- The lever under a drone's aileron, through which a servo's link turns it.
- Datum: the aileron's hinge axis.
- The aileron has a slot right through it, 2.2 mm wide, from 2.9 to 9.1 mm behind the axis. Its lower skin lies 6.8 mm below the axis; its upper skin is 4.9 mm above it at the slot's rear end. The horn is glued in from below.
- The link's ball is 5 mm wide and is held against the horn's side by an M2 screw and nut. Its centre is 16.7 mm straight below the axis.
- The fixed wing's lower skin ends 4.5 mm ahead of the axis.
- The aileron swings 35° each way. The link pushes and pulls with up to 13.5 N.
- Outdoors, -20 to 40 °C.
- 120 a year, two on each aircraft.

A flat plate, 2 mm thick, does this job. It stands in the slot with 0.1 mm on each side for glue, and reaches almost to the upper skin, so the glue holds over the aileron's full depth. A lip behind the slot bears on the lower skin and sets how far the horn goes in.

The link acts 9.9 mm below that skin. The 6 mm wide stem sees 13.5 x 9.9 = 134 N mm over 12 mm³, or 11 MPa, which PETG bears.

Below the skin the horn's front edge slants from the stem forward to the ball. A straight edge from the ball upward would strike the fixed wing's skin when the aileron swings 35° down.

The eye has a 3 mm radius round a 2.1 mm bore. Printed flat from filament, the horn has its strands in the plane of the pull, and it needs no supports.

CAD program (CadQuery, mm):

```python
"""Aileron horn."""

import math
import cadquery as cq

EDGE = 0.9                       # thickness of the trailing edges
WING_ROOT = (103, 0, -228, 13, 0, 0.11, 0.03)
WING_END = (527, -24, -213, 12.5, 5, 0.11, 0.03)


def between(a, b, where):
    """The station at `where` on straight lines through stations a and b."""
    return tuple(p + (q - p) * (where - a[0]) / (b[0] - a[0]) for p, q in zip(a, b))


def wing_at(y):
    return between(WING_ROOT, WING_END, y)


def foil_point(station, u, side, wall=0):
    """A point of a NACA four-digit section, u squared along its chord, above (1) or below (-1), `wall` under the skin."""
    y, nose, tail, nose_z, tail_z, thick, camber = station

    def outer(v):
        s, chord = v * v, nose - tail
        half = 5 * thick * chord * (0.2969 * v - 0.126 * s - 0.3516 * s ** 2 + 0.2843 * s ** 3 - 0.1036 * s ** 4) + EDGE / 2 * s
        return cq.Vector(nose - s * chord, y, nose_z + (tail_z - nose_z) * s + camber * chord * 4 * s * (1 - s) * (1.2 - 0.4 * s) + side * half)

    along = (outer(u + 0.001) - outer(u - 0.001)).normalized()
    return outer(u) + cq.Vector(-along.z, 0, along.x) * (wall * side)


def foil_z(station, x, side):
    return foil_point(station, math.sqrt((station[1] - x) / (station[1] - station[2])), side).z


def wing_z(x, y, side):
    return foil_z(wing_at(y), x, side)


HINGE_X = -160
HORN_Y, HORN_THICK, HORN_SLOT = 410, 2, (-163, -169)
ROD_Z, HORN_BORE = -6, 2.1       # ball links and horns

# lies in XY about the ball's screw, with y up the aileron
front, back = (x - HINGE_X for x in HORN_SLOT)
under, top = (wing_z(HORN_SLOT[side < 0], HORN_Y, -side) - ROD_Z - 0.1 for side in (1, -1))
piece = (
    cq.Workplane("XY", origin=(0, 0, -HORN_THICK / 2))
    .polyline([(front, top), (back, top), (back, under - 0.1), (back - 3, under - 0.2), (back - 3, under - 2),
               (-2, -2), (2.6, 1), (front, under - 1)])
    .close()
    .extrude(HORN_THICK)
    .moveTo(0, 0).circle(3).extrude(HORN_THICK)
    .moveTo(0, 0).circle(HORN_BORE / 2).cutBlind(HORN_THICK)
)

result = piece
```
